- Back plate of an eight-channel pipetting head; it ties the cylinder block at the bottom to the bridge that lifts the head.
- Datum: underside of the cylinder block, the head's centreline, and the common plane of the mounting faces.
- M3 tapped holes to pick up:
  - cylinder block: 27 mm each side at height 12, 9 mm each side at 28
  - motor shelf: 16.5 mm each side at 92
  - bridge: 30 mm each side at 178
- It also carries a sensor board (M3, 21 mm each side at 157) and a microswitch (M2, 26.25 and 35.75 mm to one side at 97.7).
- Load: 80 N upwards along the cone row, 8 mm in front of the mounting plane. The cone ends lie 22 mm below the datum and should stay within 0.3 mm sideways.
- Room: a second head moves past on its own; the plane between them is 6 mm behind the mounting faces. The head is 88 mm deep.
- Two per machine, 300 a year.

The 6 mm behind the mounting faces settles most of this part. It has to be a flat plate with nothing standing out at the back, so all eight structural screws are countersunk M3.

I choose 5 mm 6061-T6, which leaves 1 mm to the plane between the heads. The load runs 10.5 mm in front of the plate's middle, so it bends the plate with 80 x 10.5 = 840 N mm. Over the 150 mm between the block's upper screws and the bridge, this moves the cone ends about 0.25 mm sideways. A 3 mm plate would let them move about 1 mm. The stress is only about 3 MPa, even across the screw holes: stiffness decides here.

The outline is a plain rectangle, 88 x 181 mm, cut by laser, then countersunk, tapped and anodised. It starts 1 mm above the block's underside. The board and the switch screw straight into tapped holes in the plate, so they need no brackets.

The part in build123d (millimetres):

```python
"""Spine, lying on its back: x runs along the cone row from the head's centreline, y up the head, z to the front.

The underside of the cylinder block is at y = 526, the plane of the mounting faces at z = 5.
"""

import math
from build123d import *

RIGHT = (1, 0, 0)
DOWN = (0, 0, -1)
UP = (0, 0, 1)
SIDES, CUT = (-1, 1), Mode.SUBTRACT
UNDER = (Align.CENTER, Align.CENTER, Align.MAX)
CLEAR = {2.5: 2.9, 3: 3.4, 4: 4.5, 5: 5.5, 8: 9}  # clearance holes
T = 2
PLATE = 8
DECK_Z = 272
Z_TRAVEL = 190
FOOT_Z = DECK_Z + 185
CAP_T = 5
SLIDE_Z = FOOT_Z + CAP_T + Z_TRAVEL
SLIDE_H = 48
BRIDGE_Z = SLIDE_Z + SLIDE_H
HEAD_D = 88
BLOCK_W = 16
SPINE_T = 5
CONE_L = 22
CYLINDER_Z = DECK_Z + 232 + CONE_L
COMB_Z = 579
STROKE = 20
DRIVE_Z = 615
BAR_TOP = COMB_Z + T + PLATE
STRIKER_OUT = 4
SPINE_HOLES = [[(s * y, z) for s in SIDES] for y, z in ((27, CYLINDER_Z + 12), (9, CYLINDER_Z + 28), (16.5, DRIVE_Z + 3), (30, BRIDGE_Z + 4))]
SENSOR_BOARD_Z = 683
SWITCH_PITCH = 9.5
LEVER_AT = (-8.6, 7.6, 3.2)
LEVER_L = 16
LEVER_PRESSED = 3.5
SWITCH_TIP = LEVER_AT[1] + LEVER_L * math.sin(math.radians(LEVER_PRESSED)) + 0.15


def seat(point, way, across=None):
    """A place whose z axis points along way."""
    return Plane(point, x_dir=across, z_dir=way).location


def flat(z, points, way=UP):
    return [seat((x, y, z), way) for x, y in points]


def within(frames, places):
    return [f * p for f in frames for p in places]


def switch_at(tip, points, normal, height=SWITCH_TIP, plate=T):
    """The place of a microswitch, on its plate, whose pressed lever ends level with tip."""
    return seat(Vector(tip) - Vector(points) * height, normal, Vector(points).cross(Vector(normal))) * Pos(0, 0, plate)


PLUNGER_SWITCH = switch_at((-BLOCK_W / 2, -31, BAR_TOP + STRIKER_OUT + 2 + STROKE), DOWN, RIGHT, plate=0)
SWITCH_HOLES = [(s * SWITCH_PITCH / 2, 0) for s in SIDES]
SENSOR_HOLES = [(s * 21, SENSOR_BOARD_Z) for s in SIDES]


def drill(places, d, depth=PLATE):
    with Locations(*places):
        Cylinder(d / 2, depth, align=UNDER, mode=CUT)


def countersink(places, d, depth):  # for ISO 10642 heads
    drill(places, CLEAR[d], depth)
    with Locations(*places):
        Cone(d / 2, 1.12 * d, 0.62 * d, align=UNDER, mode=CUT)


def slab(points, t, radius=0, plane=Plane.XY):
    """A plate with this outline and rounded corners."""
    with BuildPart() as p:
        with BuildSketch(plane) as s:
            Polygon(*points, align=None)
            if radius:
                fillet(s.vertices(), radius)
        extrude(amount=t, dir=plane.z_dir)
    return p.part


d, low, top = HEAD_D / 2, CYLINDER_Z + 1, BRIDGE_Z + PLATE
with BuildPart() as p:
    add(slab([(-d, low), (d, low), (d, top), (-d, top)], SPINE_T, 2))
    countersink(flat(0, sum(SPINE_HOLES, []), DOWN), 3, SPINE_T)
    drill(flat(SPINE_T, SENSOR_HOLES), 3)
    drill(flat(SPINE_T, [tuple(h.position)[1:] for h in within([PLUNGER_SWITCH], flat(0, SWITCH_HOLES))]), 2)

result = p.part
```
